Two of these rods join the pistons of an air slide to its moving end plate; each pushes with 79 N, and may be pulled with 300 N for an instant if its piston alone meets the end stop. Measured from the shoulder that clamps the piston, a 2.5 mm washer with a 4.1 mm hole and then the piston's M4 thread, 7.1 mm deep, lie on one side; on the other the rod ends at 117.6 mm, in a cup 6.05 mm across and 1.5 mm deep, held by an M3 screw that enters it by 5.7 mm. The rod slides in a hard-anodised bore, 6.0 mm when finished, and a 6 mm lip seal, which with the slide home covers 109.8 to 112.3 mm, and 6,000 a year are wanted.

A rod that runs under a rubber lip must not rust, and both ends need threads, so I turn it from 303 stainless and centreless grind it to 5.97 mm. As a strut fixed at one end and free at the other, it buckles at π²EI/(4L²), about 2,100 N, far above 79 N.

The M4 stud is 8.5 mm long: 2.5 mm for the washer and 6 mm in the piston. A 3 mm relief behind the thread lets the shoulder seat fully. It is the thinnest section, and 300 N gives 300 / 7.1 = 42 MPa there, on top of the tightening.

The far end is tapped M3, 6.9 mm deep. Two flats, 5 mm across, take a spanner while that screw is tightened. They are 5 mm long and begin at 112.6 mm, just outside the seal when the slide is home. Both ends have a 30 degree lead, but only the stud end is kind to seals: at the other the flats cut through the lead and leave sharp edges that would nick the lip. So the seal must go on over the stud, never over the flats.

The model, in OpenSCAD:

```openscad
// Piston rod.

$fn = 96;

STROKE = 100;
TRAVEL = STROKE + 0.3;  // the stroke is +1/0: the bumpers' scatter must leave it over 100
PITCH = 0.5;  // M3
MOUTH = 0.3;  // chamfer at the mouth of a hole
POINT = tan(20);  // height of a 140 degree drill point, to its radius
LEAD = tan(30);  // lead-in for seals
BODY_L = 172;
RING_MARGIN = 1.9;
RING_T = 1;
TABLE_FRONT = 174;
FLOAT_PLAY = 0.2;
COLLAR_T = 1.5;
ROD_D = 6;
ROD_PLAY = 0.03;
ROD_STUD = 8.5;
ROD_RELIEF_D = 3;
ROD_RELIEF = 1.5;
ROD_THREAD = 6.9;
ROD_AF = 5;  // for a 5 mm spanner
ROD_FLATS = 5;
ROD_BUMPER_T = 2;
ROD_COVER_L = 10.8;
SUPPORT_T = 1.2;
ROD_COVER_Y = BODY_L - RING_MARGIN - RING_T - SUPPORT_T - ROD_COVER_L;
ROD_Y = ROD_COVER_Y - ROD_BUMPER_T - TRAVEL;  // its shoulder
COLLAR_Y = TABLE_FRONT - FLOAT_PLAY / 2 - COLLAR_T;
ROD_L = COLLAR_Y - ROD_Y;
SIDES = [-1, 1];
eps = 0.01;

// How deep the tap drill's full diameter goes under a blind thread.
function core_depth(thread) = thread + 1.5 * PITCH + 0.05;

// A blind tapped hole, down from the origin, with a chamfer at its mouth and a drill's point.
module tapped(size, thread) {
    mouth = MOUTH * min(1, size / 4);
    core = (size - PITCH) / 2;
    depth = core_depth(thread);
    rotate_extrude()
        polygon([
            [0, -depth - core * POINT],
            [core, -depth],
            [core, -thread],
            [size / 2, -thread],
            [size / 2, -mouth],
            [size / 2 + mouth, 0],
            [size / 2 + mouth, eps],
            [0, eps]
        ]);
}

r = (ROD_D - ROD_PLAY) / 2;
stud = 2;
relief = ROD_RELIEF_D / 2;

difference() {
    rotate_extrude()
        polygon([
            [0, -ROD_STUD],
            [stud - 0.5, -ROD_STUD],
            [stud, 0.5 - ROD_STUD],
            [stud, -ROD_RELIEF],
            [relief, -ROD_RELIEF],
            [relief, 0],
            [r - MOUTH, 0],
            [r, MOUTH / LEAD],
            [r, ROD_L - MOUTH / LEAD],
            [r - MOUTH, ROD_L],
            [0, ROD_L]
        ]);
    translate([0, 0, ROD_L])
        tapped(3, ROD_THREAD);
    for (s = SIDES)
        translate([s * (ROD_AF + ROD_D) / 2 - ROD_D / 2, -ROD_D / 2, ROD_L - ROD_FLATS])
            cube([ROD_D, ROD_D, ROD_FLATS + eps]);
}
```
